This bar guides the sliding end stop of a robot's swing axis.

Requirements:
- It lies in two cast ears with Ø51 holes. Measured round the holes, the ears' outer faces are drawn up to 481.5 mm apart, and they stay as cast.
- A slider with a 50.2 mm bore runs between the ears, with a buffer and a sleeve on each side that thread over the bar.
- A Ø62 plate, 6 mm thick, closes each end. It is held by one M12 × 25 screw, and must not clamp the cast ears.
- The slider is pushed with 33 kN, along the bar but 67 mm above its axis. The buffers pass the push itself to the ears.
- After a crash the bar is replaced, so it must draw out lengthwise. A sheet-metal hood stands 27 mm beyond each end and comes off first.
- Oil mist; 400 a year.

The push acts 67 mm off the axis, so it tries to tip the slider and bend the bar: 33 kN × 67 mm = 2.2 kN m. On a solid Ø50 section of 12,270 mm³ that is at most 180 MPa. Mild steel would have little left for a harder knock, so I take quenched and tempered 42CrMo4.

Such bar is sold bright to size. Ø50 runs in the 50.2 bore as it comes, so the part is only sawn to 485 mm, chamfered by 0.5, tapped and blackened. A bar of 482 mm would exceed the drawn ears by only 0.5 mm, but sand-cast faces this far apart can come out 2.5 mm wider, at 484 mm, and the end plates would then clamp them. At 485 mm the bar is still 1 mm longer than that, so the plates hold it without pulling on the casting.

Each end has an M12 thread 23 mm deep in a 27 mm hole. The screw enters it by 19 mm. With the hood and one plate off, the bar draws out through the ears.

CAD program (CadQuery, mm):

```python
"""Stop bar."""

import math
import cadquery as cq

METRIC = {3: (0.5, 3.4, 5.5, 6.5, 2.5), 4: (0.7, 4.5, 7, 8, 3), 5: (0.8, 5.5, 8.5, 10, 4), 6: (1, 6.6, 10, 11, 5), 8: (1.25, 9, 13, 14.5, 6),
          10: (1.5, 11, 16, 17.5, 8), 12: (1.75, 13.5, 18, 20, 10), 16: (2, 17.5, 24, 26, 14), 20: (2.5, 22, 30, 33, 17)}


class Bolts:
    """A set of screws. Its place is the joint face, with z toward the heads."""

    def __init__(self, size, length, grip):
        self.size = size
        self.length = length
        self.grip = grip

    @property
    def pitch(self):
        return METRIC[self.size][0]

    @property
    def tapped(self):
        return math.ceil(self.length - self.grip + 2 * self.pitch)

    @property
    def drilled(self):
        return self.tapped + math.ceil(2 * self.pitch)


class Ring:
    """A bearing, seal or bush."""

    def __init__(self, bore, outside, width):
        self.bore = bore
        self.outside = outside
        self.width = width


LEAD_IN = 0.5
TRAIL_TRAVEL = 81
TRAIL_BLOCK = (66, 60, 76)
TRAIL_BUFFER = Ring(49.5, 70, 12)
CRUSH_WAVES, CRUSH_FLOOR = [((64, 70), 11), ((70, 70), 2), ((70, 64), 11)] * 3 + [((64, 67), 6)], 6
CRUSH_SLEEVE_LENGTH = CRUSH_FLOOR + sum(length for _, length in CRUSH_WAVES)
STOP_EAR = (104, 30)
STOP_EAR_Y = TRAIL_TRAVEL + TRAIL_BLOCK[1] / 2 + TRAIL_BUFFER.width + CRUSH_SLEEVE_LENGTH + 2 + STOP_EAR[1] / 2
STOP_BAR = Ring(0, 50, 2 * STOP_EAR_Y + STOP_EAR[1] + 7)  # 3.5 for the ears' draft, 2.5 for casting scatter, 1 of play
PIN_BOLT = Bolts(12, 25, 6)


def core_size(holes):
    return {8: 6.8, 12: 10.2}.get(holes.size, holes.size - holes.pitch)


def tap(holes):
    """A blind tapped hole, from z = 0 downward."""
    r, core = holes.size / 2, core_size(holes) / 2
    return (
        cq.Workplane("XZ")
        .polyline([(0, 0), (0, -holes.drilled - 0.6 * core), (core, -holes.drilled),
                   (core, -holes.tapped), (r, -holes.tapped), (r, 0)])
        .close()
        .revolve(360, (0, 0), (0, 1))
    )


hole = tap(PIN_BOLT)

bar = (
    cq.Workplane("XY")
    .circle(STOP_BAR.outside / 2)
    .extrude(STOP_BAR.width)
    .faces("|Z")
    .edges()
    .chamfer(LEAD_IN)
    .cut(hole.rotate((0, 0, 0), (1, 0, 0), 180))
    .cut(hole.translate((0, 0, STOP_BAR.width)))
)

result = bar
```
